A sonar hangs under water at a robot's bow, and this part ties the right side of its mount to the frame, 100 a year, and takes half of a 200 N knock astern, while a sling holds the sonar's height. From the sonar's axis at the middle of its mount, the mount has an M4 thread 27.2 mm to the right and 10 mm below, in a flat that faces outward and 20 degrees down. The frame's rail has its level top 94 mm above the axis, with an M3 thread 78.5 mm to the right and 82 mm astern; the rail's inner edge is 71 mm to the right.

The two screw faces are 70 degrees apart, so one bend in a strip joins them. I cut it by laser from 3 mm 5052, which bends on a 3 mm radius without cracking and stands up to wet use; it is anodised black.

The tab lies on the rail and is 18 mm wide, enough for a countersunk M3. The bend begins 0.5 mm inside the rail's edge and so clears it. The leg narrows from 12 mm near the bend to 10.5 near its lower end and slants forward by 82 mm over a length of 110, all in the flat blank, which saves a second bend.

As the sling holds the sonar's height, a knock astern runs along the slanted leg. Its 100 N share becomes 100 × 137 / 82 = 167 N of compression. As a pinned strut, 137 mm long, even its narrowest section, 10.5 × 3 mm, buckles only near 870 N. The lower end has a plain hole for the M4 screw.

CAD program (FreeCAD, mm):

```python
"""Right strut."""

import math
import FreeCAD as App
import Part
from FreeCAD import Vector

CLEARANCE = {2: 2.4, 2.5: 2.9, 3: 3.4, 4: 4.5, 5: 5.5}
SUNK_HEAD = 2.24  # ISO 10642: head diameter over thread diameter
TRACK, DRUM_Y = 300, 77  # between the axes of the robot's two drums; the middle of the rail along y
CREST_R = 81
RAIL = 15
RAIL_X = 78.5
RAIL_Z = CREST_R + TRACK / 2 - RAIL_X
RAIL_TOP = RAIL_Z + RAIL / 2
RAIL_HOLE_YS = (-205, -163, 163, 205)  # for the sonar struts, and spares
STRUT_Y = DRUM_Y + RAIL_HOLE_YS[0]
SONAR_Y = -218
SONAR_Z = 66
MOUNT_T = 16
MOUNT_FLAT = 29
STRUT_T, STRUT_BEND_R, STRUT_BEND_X, STRUT_W, STRUT_TAB_W, STRUT_TAB_X = 3, 3, 70.5, 12, 18, 85


def outline(*corners):
    """A polygon in XY. A corner's third number is its radius."""
    points = [Vector(corner[0], corner[1], 0) for corner in corners]
    bends = []
    for i, corner in enumerate(corners):
        point = points[i]
        if len(corner) > 2:
            radius = corner[2]
            back = (points[i - 1] - point).normalize()
            ahead = (points[(i + 1) % len(points)] - point).normalize()
            half = back.getAngle(ahead) / 2
            reach = radius / math.tan(half)
            middle = point + (back + ahead).normalize() * (radius / math.sin(half) - radius)
            bends.append((point + back * reach, middle, point + ahead * reach))
        else:
            bends.append((point,))
    edges = []
    for i, bend in enumerate(bends):
        edges.append(Part.LineSegment(bends[i - 1][-1], bend[0]).toShape())
        if len(bend) > 1:
            edges.append(Part.Arc(*bend).toShape())
    return Part.Face(Part.Wire(edges))


def bore(diameter, depth):
    """A hole down from z = 0."""
    return Part.makeCylinder(diameter / 2, depth, Vector(0, 0, -depth))


def countersunk(size, depth):
    head, hole = SUNK_HEAD * size, CLEARANCE[size]
    sink = (head - hole) / 2
    return bore(hole, depth).fuse(Part.makeCone(hole / 2, head / 2, sink, Vector(0, 0, -sink)))


STRUT_BEND = Vector(STRUT_BEND_X, RAIL_TOP - STRUT_BEND_R - SONAR_Z, 0)  # centre of the bend from the sonar's axis, seen from the bow
STRUT_ANGLE = math.degrees(math.atan2(STRUT_BEND.y, STRUT_BEND.x) + math.asin((MOUNT_FLAT + STRUT_BEND_R + STRUT_T) / STRUT_BEND.Length))
STRUT_LEG = math.sqrt(STRUT_BEND.Length**2 - (MOUNT_FLAT + STRUT_BEND_R + STRUT_T) ** 2)  # from the bend to the screw
STRUT_REACH = SONAR_Y + MOUNT_T / 2 - STRUT_Y


def strut_leg():
    """The leg laid flat: x runs down from the end of the bend, y along the rail."""
    half, slant = STRUT_TAB_W / 2, STRUT_W / 2 * math.hypot(1, STRUT_REACH / (STRUT_LEG - 16))
    return outline((0, half), (0, -half), (8, -slant, 5), (STRUT_LEG - 8, STRUT_REACH - STRUT_W / 2, 5), (STRUT_LEG + 7, STRUT_REACH - STRUT_W / 2, 3),
                   (STRUT_LEG + 7, STRUT_REACH + STRUT_W / 2, 3), (STRUT_LEG - 6, STRUT_REACH + STRUT_W / 2, 5), (7, half, 5))


def strut_tab():
    """The tab laid flat: x runs outward from the start of the bend."""
    length, half = STRUT_TAB_X - STRUT_BEND_X, STRUT_TAB_W / 2
    return outline((0, -half), (length, -half, 3), (length, half, 3), (0, half))


STRUT_LEG_FRAME = (App.Placement(Vector(0, 0, -STRUT_BEND_R), App.Rotation(Vector(0, 1, 0), -STRUT_ANGLE))
                   * App.Placement(Vector(0, 0, STRUT_BEND_R + STRUT_T), App.Rotation(Vector(0, 1, 0), 180)))
STRUT_SCREW = Vector(RAIL_X - STRUT_BEND_X, 0, STRUT_T)


def make_left_strut():
    """z = 0 lies on the rail, x = 0 at the start of the bend."""
    half = STRUT_TAB_W / 2
    tab = strut_tab().extrude(Vector(0, 0, STRUT_T))
    section = Part.Face(Part.makePolygon([Vector(0, -half, 0), Vector(0, half, 0), Vector(0, half, STRUT_T),
                                          Vector(0, -half, STRUT_T), Vector(0, -half, 0)]))
    bend = section.revolve(Vector(0, 0, -STRUT_BEND_R), Vector(0, -1, 0), STRUT_ANGLE)
    leg = strut_leg().extrude(Vector(0, 0, STRUT_T)).transformed(STRUT_LEG_FRAME.toMatrix())
    strut = tab.fuse(bend).fuse(leg).removeSplitter()

    rail_hole = countersunk(3, STRUT_T).translated(STRUT_SCREW)
    sonar_hole = bore(CLEARANCE[4], STRUT_T).translated(Vector(STRUT_LEG, STRUT_REACH, STRUT_T))
    return strut.cut(rail_hole).cut(sonar_hole.transformed(STRUT_LEG_FRAME.toMatrix()))


result = make_left_strut().mirror(Vector(0, 0, 0), Vector(1, 0, 0))
Part.show(result)
```
